A welding press with a turntable on it stands on two cross-members, one at the front and one at the back: 40 a year in all. Each lies under two upright steel cheeks, 15 mm thick, whose inner faces are 500 mm apart, and is welded to them. Each carries two levelling feet with M20 stems that come up from below, 330 mm either side of the middle, outside the cheeks, so that the frame stands wider than it is. Press and table weigh about 1 t. On an uneven floor they may rock on two diagonal feet, so count on 5 kN a foot. The weld force closes inside the frame and doesn't come here.

Each end is a short cantilever. The foot stands 330 - 265 = 65 mm outside the cheek, so 5 kN bends the bar there with 325 Nm.

I take 60 × 30 mm flat bar in S235, laid flat. Its section modulus is 60 × 30² / 6 = 9,000 mm³, and the stress 36 MPa. The 30 mm also gives the M20 stems one and a half diameters of thread, tapped straight through, so no nut has to be welded on.

The bar is sawn to 740 mm, which leaves 40 mm beyond each foot's axis. Two tapped holes are all the machining. It is welded to the cheeks and painted with the frame.

The part in FreeCAD (millimetres):

```python
"""Outrigger."""

import FreeCAD as App
import Part
from FreeCAD import Vector

OUTRIGGER = (740, 60, 30)
FOOT_X = 330


def make_outrigger():
    long, wide, high = OUTRIGGER
    bar = Part.makeBox(long, wide, high, Vector(0, -wide / 2, -high / 2))
    holes = [Part.makeCylinder(20 / 2, high + 2, Vector(long / 2 + x, 0, -high / 2 - 1)) for x in (-FOOT_X, FOOT_X)]
    return bar.cut(holes)


result = make_outrigger()
Part.show(result)
```
